- Upper half of a palm-sized folding quadcopter's body. It carries the flight board and guides four folding arms.
- Datum: centre line, mid-length, ground; y rearward, z up, mm.
- Lower shell: joint at z 18.6, and at z 10.5 under the ears. Half outline (14.5, −26.3), (14.5, −8.1), (12.6, −5.4), (12.6, 9.2), (14.5, 10.6), (11.6, 24.2), (9.2, 27.3), (6, 28.8), (0, 29.3).
- Arm hubs at (±21.5, ±21.5): 6.2 across, bumps to radius 3.7, z 10.6 to 17.6, bore 3.12 above z 14.9. Beam 4.2 wide. Arms stop 26° outward from straight across, and 121° folded.
- Each hub's lower end turns on a pivot of the lower shell, 4 across, z 10.5 to 11.8. In the pivot's top is a pocket 3.06 across with its floor at z 11.35 and a 1.6 hole.
- Flight board: top at z 19.1, holes at (0, −10.6) and (0, 19.8).
- Battery slides in from the tail, top at z 16.7.
- Button 6.2 across, flange 7.8, at (0, 2.6).
- Nose ahead of (0, −29.2), (8.4, −28.6), (14.5, −26.3); its two screw tabs lie below z 18, with holes at (±4.4, −24.9).
- Camera: tilts on stubs 1.8 across, from x ±7.5 to ±9, at y −22.3, z 10.9. Foam 12 × 3.2 × 2 presses on its round back, radius 4.25.
- Tail light cover: hooks 0.9 × 2.2 at (±11.25, 13.4), barbed inward. Tail lamps at (±1.8, 26.2).
- Barometer at (0, 15.6), top at z 20.05, under foam 4 × 4 × 2.
- Motor leads 0.45 across come in through the ears in pairs. The radio's aerial, also 0.45, passes (7, −24.9) at z 20.
- Folded blades pass at z 24.
- Landing: 57 N mm tilting each hub.
- 300,000 a year.

The shell has to be roof, hinge and board carrier at once, so it is one ABS moulding with 1.15 mm walls.

Each hub sits under an ear that is closed on top. The ear's 1.1 mm skirt leaves an opening for the beam, and the opening's two ends are the stops at 26° and after 121°. Slides from both sides of the tool form these openings.

A post 2.96 mm across at its root hangs from each ear into the pocket below, with a 1.14 mm hole for a 1.4 mm thread-forming screw. If the hub bears only at its bore's lower edge, the post takes 57 / 3.7 = 15 N, 2.8 mm from its root. That is 43 N mm on 2.5 mm³, or 17 MPa, which ABS stands.

Two screw bosses and three rests meet the board's top face. Rails at z 16.9 leave the battery 0.2 mm. The crown ends at 23.7, just under the folded blades. The button's hole is 6.6 mm, so its flange cannot come out.

The part in CadQuery (millimetres):

```python
"""Top shell."""

import math
import cadquery as cq

WALL, RIB = 1.15, 1.0
DRAFT, LEAST_DRAFT, LEAD_IN = 1.0, 0.6, 0.3
LEAN = math.tan(math.radians(DRAFT))
SEAM = 18.6
DECK = 20.7
SIDE, WAIST, FRONT, TAIL = 14.5, 12.6, -26.3, 29.3
PLAN = [(SIDE, FRONT), (SIDE, -8.1), (WAIST, -5.4), (WAIST, 9.2), (SIDE, 10.6), (11.6, 24.2), (9.2, 27.3), (6, 28.8), (0, TAIL)]
WAIST_BLEND = 2
WINDOW_HALF = 7.8
ROOF = [(-37, 20.8, 7.5, 20.7, 8.6, 22.1, 0.46), (-27, 22.0, 7.7, 21.8, 8.6, 22.6, 0.42), (-17, 23.1, 7.9, 22.7, 8.6, 23.3, 0.56), (-7, 23.6, 8.1, 23.2, 8.7, 23.6, 0.75),
        (3, 23.7, 8.1, 23.3, 8.6, 23.5, 1.0), (13, 23.6, 7.5, 23.3, 8.1, 23.1, 1.0), (24, 23.1, 6.1, 22.9, 6.9, 22.5, 1.2)]
CROWN = max(row[1] for row in ROOF)
SPINE_END = [(24, -40), (24, 2), (9, 19), (6.6, 21.6), (3.6, 22.3), (0, 22.5)]
DECK_PLAN = [(10.9, 8), (17, 12.6), (17, 32)]
NOSE_SEAM = [(0, -29.2), (8.4, -28.6), (SIDE, FRONT)]
ROOF_SEAM, SEAM_WIDTH, SEAM_DEPTH = -7.8, 0.4, 0.25
SPINE_SEAM = [(7.2, -30), (7.7, -7.8), (7.7, 3), (7, 13.5)]
BUTTON_Y = 2.6
BUTTON_D = 6.2
BUTTON_GAP = 0.2
BUTTON_FLANGE, BUTTON_SEAT, BUTTON_PIP = 7.8, 22.3, (2.2, 0.45)
HOOK_X, HOOK_Y, HOOK_SIZE, HOOK_BARB, TAIL_WINDOW = 10.8, 13.4, (0.9, 2.2), 0.35, (7.2, 1.8)
HINGE_X = 21.5
HINGE_Y = 21.5
OPEN_ANGLE = 26
FOLD = 121
EAR_R, EAR_OUTER_ANGLE, EAR_INNER_ANGLE, SKIRT = 5.0, 22, 30, 1.1
EAR_SPLIT = 10.5
EAR_CEILING = 17.7
EAR_TOP = 19
PLAY = 0.1
BEAM_WIDTH = 4.2
BEAM_ROOT = (13.9, 6.4)
POST_R = 1.48
PIVOT_TOP = 11.8
PILOT_DEPTH = 0.45
CAMERA_Y = -22.3
CAMERA_Z = 10.9
CAMERA_HALF = 7.5
CAMERA_R = 4.25
STUB_R = 0.9
FRICTION_SIZE, FRICTION_ANGLE, FRICTION_RIB_PITCH, SQUEEZE = (12, 3.2, 2), 22, 3.2, 0.35  # the angle lies behind the pivot; foam is squeezed by this share
PEG_D = 1.2
SCREW_LENGTH = 4
PILOT_D = 1.1
BOSS_D = 3.0
NOSE_SCREW, NOSE_TAB_Z, NOSE_TAB = (4.4, -24.9), 17, 1.0
BOARD_THICK = 0.8
FLIGHT_Z, FLIGHT_HALF, FLIGHT_PLAY = 18.3, 9.1, 0.3
FLIGHT_SCREWS, FLIGHT_RESTS = [(0, -10.6), (0, 19.8)], [(-8.9, -16.6), (9.4, -16.6), (3.6, 23)]
SWITCH_HEIGHT = 1.6
SWITCH_TRAVEL = 0.25
TAIL_LAMP = (1.8, 26.2)
BAROMETER, BAROMETER_HEIGHT, FOAM_SIZE = (0, 15.6), 0.95, (4, 4, 2)
FORK_X, FORK_Y, FORK_Z, FORK_SIZE, FORK_SLOT = 11.9, {-1: -13.7, 1: 17.3}, 16.3, (1.0, 3.0), (1.15, 1.8)  # in front and behind
RADIO_CLIP = (7, -24.9, 18.6)
PACK_HALF = 10.3
PACK_TOP = 16.7
PACK_PLAY = 0.2
MOUTH_Y, MOUTH_FLARE = 25, 0.5  # where the side walls end
LOCATOR_YS = (-3, 7.6)
CORNERS = {"front left": (1, -1), "rear left": (1, 1), "rear right": (-1, 1), "front right": (-1, -1)}


def both_sides(half):
    return [*half, *((-x, y) for x, y in reversed(half) if x)]


def level(half, z, inset=0.0):
    """The whole outline at height z, drawn in by inset, with mitred corners; its hollow corners are blended."""
    points = [cq.Vector(x, y, z) for x, y in both_sides(half)]
    inward = [cq.Vector(0, 0, 1).cross(b - a).normalized() for a, b in zip(points, points[1:] + points[:1])]
    corners = [(p + (m + n) * (inset / (1 + m.dot(n))), m.cross(n).z < 0) for p, m, n in zip(points, inward[-1:] + inward, inward)]
    outline = cq.Wire.makePolygon([p for p, _ in corners], close=True)
    hollow = [min(outline.Vertices(), key=lambda v: (v.Center() - p).Length) for p, is_hollow in corners if is_hollow]
    return outline.fillet2D(WAIST_BLEND + inset, hollow) if hollow else outline


def prism(*outlines):
    """A body with straight sides between outlines at several heights."""
    return cq.Workplane(obj=cq.Solid.makeLoft(list(outlines), True))


def polar(r, angle):
    return cq.Vector(r * math.cos(math.radians(angle)), r * math.sin(math.radians(angle)), 0)


def drafted_ribs(z, height, size, spots, draft=LEAST_DRAFT):
    """Rectangular ribs that rise from z and widen upward; with a negative draft they narrow."""
    growth = 2 * height * math.tan(math.radians(draft))
    rib = (
        cq.Workplane("XY")
        .rect(*size)
        .workplane(offset=height)
        .rect(size[0] + growth, size[1] + growth)
        .loft(ruled=True)
        .val()
    )
    return cq.Workplane("XY", origin=(0, 0, z)).pushPoints(spots).eachpoint(lambda place: rib.moved(place), True)


def drafted_pins(z, height, radius, spots, draft=LEAST_DRAFT):
    """Round pins that rise from z and widen upward; with a negative draft they narrow."""
    pin = cq.Solid.makeCone(radius, radius + height * math.tan(math.radians(draft)), height)
    return cq.Workplane("XY", origin=(0, 0, z)).pushPoints(spots).eachpoint(lambda place: pin.moved(place), True)


def slot(plane, origin, size, angle, reach):
    """A slot that narrows upward from the middle of its foot, and reaches out to both sides of the plane."""
    width, height = size
    top = width / 2 - height / math.tan(math.radians(angle))
    return (
        cq.Workplane(plane, origin=origin)
        .polyline([(-width / 2, 0), (width / 2, 0), (top, height), (-top, height)])
        .close()
        .extrude(reach, both=True)
    )


HINGES = [(sx * HINGE_X, sy * HINGE_Y) for sx, sy in CORNERS.values()]


def roof(inset=0.0):
    """All that lies under the crowned spine, its two ridges and the shoulders."""
    sections = []
    for y, crown, edge_x, edge_z, ridge_x, ridge_z, slope in ROOF:
        shift = inset * (slope - 0.6)
        ridge = (ridge_x - shift, ridge_z - inset * math.hypot(1, slope) + shift * slope)
        side = [(edge_x - shift, edge_z - inset), ridge, (16, ridge[1] - (16 - ridge[0]) * slope), (16, 8)]
        points = both_sides(side)
        sections.append(
            cq.Workplane("XZ", origin=(0, y, 0))
            .moveTo(*points[-1])
            .threePointArc((0, crown - inset), points[0])
            .polyline(points[1:], includeCurrent=True)
            .wire()
            .val()
        )
    return cq.Workplane(obj=cq.Solid.makeLoft(sections))


def canopy(inset=0.0):
    """The upper body: the roof, which ends in a rounded spine on the flat tail deck. With an inset, the room inside it."""
    plan, foot = [(SIDE, FRONT - 8), *PLAN[1:]], SEAM - bool(inset)
    return (
        prism(level(SPINE_END, 17, 1.15 * inset - 2.1), level(SPINE_END, 25, 1.15 * inset + 2.3))
        .intersect(roof(inset))
        .union(prism(level(DECK_PLAN, 17, inset), level(DECK_PLAN, DECK - inset, inset + 0.1)))
        .intersect(prism(*(level(plan, z, inset + (z - SEAM) * LEAN) for z in (foot, 25))))
    )


def ahead_of_seam():
    """All that lies ahead of the seam between the nose and the top shell."""
    (_, middle), (x1, y1), (x2, y2) = NOSE_SEAM
    side = [(x1, y1), (x2, y2), (x2 + 2, y2), (x2 + 2, -40)]
    return (
        cq.Workplane("XY", origin=(0, 0, 10))
        .moveTo(-x1, y1)
        .threePointArc((0, middle), side[0])
        .polyline(both_sides(side)[1:], includeCurrent=True)
        .close()
        .extrude(16)
    )


def ear_level(z, inset=0.0):
    """The outline of the rear left ear, which runs on into the body."""
    hinge, r = cq.Vector(HINGE_X, HINGE_Y, 0), EAR_R - inset
    inner, outer = hinge + polar(r, EAR_INNER_ANGLE - 90), hinge + polar(r, EAR_OUTER_ANGLE + 90)
    corners = [outer - polar(12, EAR_OUTER_ANGLE), inner - polar(15, EAR_INNER_ANGLE), inner]
    return (
        cq.Workplane("XY", origin=(0, 0, z))
        .moveTo(inner.x, inner.y)
        .threePointArc(hinge + polar(r, OPEN_ANGLE), outer)
        .polyline(corners, includeCurrent=True)
        .wire()
        .val()
    )


def ear_pocket():
    return prism(*(ear_level(z, SKIRT + (z - EAR_SPLIT) * LEAN * 0.7) for z in (EAR_SPLIT, EAR_CEILING)))


def upper_ear():
    """The rear left upper ear with its skirt. The two ends of the skirt's opening are the arm's stops."""
    middle = BEAM_ROOT[0] + 0.1
    ear = prism(ear_level(EAR_SPLIT), ear_level(EAR_TOP - 0.5, 0.1), ear_level(EAR_TOP, 0.55)).cut(ear_pocket())
    for angle, inward in ((OPEN_ANGLE, -1), (OPEN_ANGLE - FOLD, 1)):
        end = cq.Plane(origin=(HINGE_X, HINGE_Y, middle), xDir=polar(1, angle + 90), normal=polar(1, angle))
        opening = (
            cq.Workplane(end)
            .ellipse(BEAM_WIDTH / 2, EAR_CEILING - middle)
            .extrude(2 * EAR_R)
            .union(cq.Workplane(end).center(inward * 3, 0).rect(6, 2 * (EAR_CEILING - middle)).extrude(2 * EAR_R))
        )
        ear = ear.cut(opening)
    return ear


def behind_ears(inset):
    """The room inside the body that the ears stay out of."""
    plan = [(SIDE, FRONT - 2), *PLAN[4:]]
    return prism(*(level(plan, z, inset + (z - SEAM) * LEAN * 0.6) for z in (EAR_SPLIT - 1, DECK)))


def mouth_flare(z):
    """What a chamfer takes off the outer edge of the battery's mouth, from the apron at z upward."""
    side = (SEAM - z) * LEAN
    return (
        cq.Workplane("XY", origin=(0, MOUTH_Y, z))
        .box(2 * WAIST, 6, 2 * MOUTH_FLARE, centered=(True, False, True))
        .cut(prism(*(level(PLAN[4:], z + k * MOUTH_FLARE, side + (1 - k) * MOUTH_FLARE - 0.05) for k in (-1.5, 1.5))))
    )


NOSE_SCREWS = [(side * NOSE_SCREW[0], NOSE_SCREW[1]) for side in (1, -1)]
FLIGHT_TOP = FLIGHT_Z + BOARD_THICK
BUTTON_Z = FLIGHT_TOP + SWITCH_HEIGHT + BUTTON_PIP[1]
BUTTON_KEY_Y = BUTTON_Y + BUTTON_FLANGE / 2 + 0.2
FOAM_Z = FLIGHT_TOP + BAROMETER_HEIGHT - SQUEEZE * FOAM_SIZE[2]
CEILING = PACK_TOP + PACK_PLAY


def canopy_ribs():
    """What hangs inside the top shell: the battery's upper rails, the leads' forks, screw bosses, board rests, the camera's fingers, the seats of the button and of two foams, and the aerial's clip."""
    rail = FLIGHT_HALF + FLIGHT_PLAY
    upward = cq.Vector(0, math.sin(math.radians(FRICTION_ANGLE)), math.cos(math.radians(FRICTION_ANGLE)))
    seat = cq.Vector(0, CAMERA_Y, CAMERA_Z) + upward * (CAMERA_R + (1 - SQUEEZE) * FRICTION_SIZE[2])
    below_seat = cq.Workplane(cq.Plane(origin=seat, xDir=(1, 0, 0), normal=upward)).rect(20, 10).extrude(-5)
    ribs = drafted_ribs(
        seat.z - 1, 8, (RIB - 0.05, FRICTION_SIZE[1] - 0.2), [(k * FRICTION_RIB_PITCH, seat.y) for k in (-1.5, -0.5, 0.5, 1.5)]
    ).cut(below_seat)

    # two rails run from the apron along the whole bay, below the screws' heads and the leads; four ribs on them locate the lower shell
    start, end = FORK_Y[-1] + 1.2, MOUTH_Y + 0.6
    root, tip = rail + RIB / 2, WAIST - WALL - 0.15
    rails = (
        drafted_ribs(CEILING, 6, (RIB + 0.1, end - start), [(side * (rail + (RIB + 0.1) / 2), (start + end) / 2) for side in (1, -1)])
        .union(drafted_ribs(CEILING, 6, (tip - root, RIB), [(side * (root + tip) / 2, y) for side in (1, -1) for y in LOCATOR_YS]))
        .faces("<Z")
        .edges()
        .filter(lambda edge: abs(edge.Center().x) > WAIST - WALL - 0.2)
        .chamfer(MOUTH_FLARE)
        .cut(slot("YZ", (0, FORK_Y[1], CEILING), (2.4, FLIGHT_Z + 0.2 - CEILING), 72, SIDE))
    )
    # the rails are relieved where the light cover's barbs spring in under the deck
    relief_x = HOOK_X - HOOK_BARB - 1.5 * PLAY + RIB / 2
    rails = rails.cut(
        drafted_ribs(CEILING, DECK - CEILING, (RIB, HOOK_SIZE[1] + 4 * PLAY), [(relief_x, HOOK_Y), (-relief_x, HOOK_Y)], -LEAST_DRAFT)
    )
    ribs = ribs.union(rails)

    for y in FORK_Y.values():
        ribs = ribs.union(drafted_ribs(FORK_Z, 6, FORK_SIZE, [(FORK_X, y), (-FORK_X, y)]))
        ribs = ribs.cut(slot("YZ", (0, y, FORK_Z), FORK_SLOT, 81, SIDE))

    clip_end = RADIO_CLIP[0] + FORK_SIZE[1] / 2
    clip = drafted_ribs(
        RADIO_CLIP[2], 4, (clip_end - NOSE_SCREW[0], RIB), [((clip_end + NOSE_SCREW[0]) / 2, RADIO_CLIP[1])]
    ).cut(slot("XZ", RADIO_CLIP, FORK_SLOT, 78, RIB))

    ribs = (
        ribs.union(clip)
        .union(drafted_pins(FLIGHT_TOP, 5, BOSS_D / 2, FLIGHT_SCREWS))
        .union(drafted_pins(FLIGHT_TOP, 5, PEG_D / 2, FLIGHT_RESTS))
        .union(drafted_pins(NOSE_TAB_Z + NOSE_TAB, 5, BOSS_D / 2, NOSE_SCREWS))
        .union(drafted_ribs(CAMERA_Z + 0.2, 13, (RIB - 0.05, 2.1), [(side * (WINDOW_HALF + 0.55), CAMERA_Y + 0.4) for side in (1, -1)]))
        .union(drafted_ribs(FOAM_Z + FOAM_SIZE[2], 2, (FOAM_SIZE[0] - 1, RIB), [BAROMETER], DRAFT))
        .union(drafted_ribs(FOAM_Z + FOAM_SIZE[2], 2, (RIB, FOAM_SIZE[1] - 1), [BAROMETER], DRAFT))
        .union(cq.Workplane("XY", origin=(0, BUTTON_Y, BUTTON_SEAT)).circle(BUTTON_FLANGE / 2 + 0.3).extrude(RIB))
        .union(cq.Workplane("XY", origin=(0, BUTTON_KEY_Y, BUTTON_Z - SWITCH_TRAVEL)).circle(PEG_D / 2).extrude(2))
    )
    below_seam = cq.Workplane("XY", origin=(-15, -30, 9)).box(30, 60, SEAM - 9, centered=False)
    return ribs.intersect(canopy(WALL / 2).union(below_seam))


def make_top_shell():
    # the seams across the roof and along the spine
    seams = (
        cq.Workplane("XY", origin=(0, 0, EAR_TOP))
        .polyline([*((x + SEAM_WIDTH / 2, y) for x, y in SPINE_SEAM), *((x - SEAM_WIDTH / 2, y) for x, y in reversed(SPINE_SEAM))])
        .close()
        .extrude(6)
        .mirror("YZ", union=True)
        .union(cq.Workplane("XY", origin=(0, ROOF_SEAM - SEAM_WIDTH / 2, EAR_TOP)).rect(2 * SIDE + 2, SEAM_WIDTH).extrude(6))
        .cut(roof(SEAM_DEPTH))
    )
    ears = upper_ear().mirror("YZ", union=True).mirror("XZ", union=True).cut(behind_ears(WALL + 0.02))
    shell = canopy().cut(seams).cut(canopy(WALL)).cut(ahead_of_seam()).union(ears).union(canopy_ribs())

    # the apron over the battery's mouth
    apron = cq.Workplane(
        obj=cq.Solid.extrudeLinear(level(PLAN, SEAM), [level(PLAN, SEAM, WALL)], cq.Vector(0, 0, CEILING - SEAM))
    ).intersect(cq.Workplane("XY", origin=(0, TAIL, SEAM)).box(2 * PACK_HALF, 12, 4))
    shell = shell.union(apron).cut(mouth_flare(CEILING))

    # hinge posts with chamfered tips, and all pilot holes
    post_length = EAR_CEILING - PIVOT_TOP + PILOT_DEPTH
    post_tip = POST_R - post_length * math.tan(math.radians(LEAST_DRAFT))
    post = (
        cq.Workplane(obj=cq.Solid.makeCone(post_tip, POST_R, post_length))
        .faces("<Z")
        .edges()
        .chamfer(LEAD_IN)
    )
    for x, y in HINGES:
        shell = shell.union(post.translate((x, y, PIVOT_TOP - PILOT_DEPTH)))
    reach = SCREW_LENGTH + 0.5
    for start, end, spots in ((PIVOT_TOP - PILOT_DEPTH, EAR_CEILING, HINGES), (FLIGHT_TOP, FLIGHT_Z + reach, FLIGHT_SCREWS), (NOSE_TAB_Z + NOSE_TAB, NOSE_TAB_Z + reach, NOSE_SCREWS)):
        shell = shell.cut(drafted_pins(start, end - start, PILOT_D / 2 + 0.02, spots, -LEAST_DRAFT))

    # the fingers keep the camera's stubs in their cradles
    shell = shell.cut(cq.Workplane("YZ", origin=(0, CAMERA_Y, CAMERA_Z)).circle(STUB_R + PLAY).extrude(CAMERA_HALF + 2, both=True))
    # the power button's hole
    shell = shell.cut(cq.Workplane("XY", origin=(0, BUTTON_Y, BUTTON_SEAT)).circle(BUTTON_D / 2 + BUTTON_GAP).extrude(CROWN + PLAY - BUTTON_SEAT))
    # the tail lamps' window, and the slots for the light cover's hooks
    window = (
        cq.Workplane("XY", origin=(0, TAIL_LAMP[1] + 0.3, DECK))
        .rect(*TAIL_WINDOW)
        .extrude(-WALL)
        .edges("|Z")
        .fillet(0.4)
    )
    hook_slots = (
        cq.Workplane("XY", origin=(0, HOOK_Y, DECK))
        .rarray(2 * HOOK_X + HOOK_SIZE[0] + HOOK_BARB, 1, 2, 1)
        .rect(HOOK_SIZE[0] + HOOK_BARB + PLAY, HOOK_SIZE[1] + 2 * PLAY)
        .extrude(-WALL)
    )
    return shell.cut(window).cut(hook_slots)


result = make_top_shell()
```
